- Knob by which users set the speed of a laboratory stirrer. They should see and feel how far it is turned.
- It sits on a panel that leans back 16 degrees from upright. Heights are measured from the panel's surface, square to it.
- Potentiometer shaft: 6 mm, knurled and split, ending at 9.5 mm. It turns through 300 degrees.
- A fixed drip rim, 10 mm across and 2.5 mm high, surrounds the shaft. Liquid must not get inside it.
- The panel's raised border comes to 15.5 mm from the shaft's axis.
- Turning takes 10 to 15 N mm; users may push with 60 N mm against the end stops.
- Drips run down the panel, and it is wiped with isopropyl alcohol. Rooms are at 5 to 40 °C.
- 3,000 a year.

The knob must turn a split shaft and shelter the opening around it. I injection mould it in ABS, so that skirt, hub, flutes and pointer come in one piece.

The 5.9 mm bore is pressed on the 6 mm shaft, whose split lets it spring, so no screw is needed. A ledge in the bore meets the shaft's tip and keeps the skirt 0.5 mm off the panel.

The hub ends 2 mm above the drip rim, and the skirt hangs down around both, so drips run off outside. At 26 mm across, the knob stays 2.5 mm clear of the border, and the end stops need only 60 / 13 = 4.6 N at its edge.

A small hole beyond the bore thins the crown to 2.5 mm, against sink marks. The outside tapers by 6 degrees, and 24 shallow flutes follow it, so the mould opens straight. The raised pointer can be felt as well as seen.

The model, in CadQuery:

```python
"""Speed knob.

z = 0 is the skirt's lower edge, 0.5 mm above the panel's surface; z points away from the panel.
KNOB_Z and POT_TOP are measured from the top of the panel's border, 1 mm above that surface.
"""

import math

import cadquery as cq

KNOB_D = 26
KNOB_H = 13
KNOB_Z = -0.5
KNOB_FLUTES = 24
POT_TOP = 8.5
KNOB_SEAT = 5
KNOB_BORE = 5.9

r, skirt, seat = KNOB_D / 2, KNOB_H - 3.5, POT_TOP - KNOB_Z

# domed top, level at the axis
dome_r = ((r - 1) ** 2 + (KNOB_H - skirt) ** 2) / (2 * (KNOB_H - skirt))
dome_x = (r - 1) / 2
dome_z = KNOB_H - dome_r + math.sqrt(dome_r**2 - dome_x**2)

knob = (
    cq.Workplane("XZ")
    .moveTo(r - 1, skirt)
    .lineTo(r, 0)
    .lineTo(r - 2.2, 0)
    .lineTo(r - 3, skirt - 1)
    .lineTo(4.7, skirt + 1)
    .lineTo(4.5, seat - KNOB_SEAT)
    .lineTo(KNOB_BORE / 2, seat - KNOB_SEAT)
    .lineTo(KNOB_BORE / 2, seat)
    .lineTo(2.4, seat)
    .lineTo(2.3, seat + 1.5)
    .lineTo(0, seat + 1.5)
    .lineTo(0, KNOB_H)
    .threePointArc((dome_x, dome_z), (r - 1, skirt))
    .close()
    .revolve(360, (0, 0, 0), (0, 1, 0))
)

flute = (
    cq.Workplane("XY")
    .circle(0.9)
    .extrude(KNOB_H)
    .rotate((0, 0, 0), (0, 1, 0), -6)
    .translate((0, 0, 1.5))
    .val()
)
flutes = (
    cq.Workplane("XY")
    .polarArray(r + 0.3, 180 / KNOB_FLUTES, 360, KNOB_FLUTES)
    .eachpoint(lambda loc: flute.moved(loc))
)
knob = knob.cut(flutes)

# pointer
pointer = (
    cq.Workplane("XZ")
    .polyline([
        (-2, KNOB_H - 1),
        (1.5 - r, skirt - 0.3),
        (1.7 - r, skirt + 1.4),
        (-r / 2, KNOB_H - 0.3),
        (-2.1, KNOB_H + 0.2),
    ])
    .close()
    .extrude(0.6, both=True)
)

result = knob.union(pointer)
```
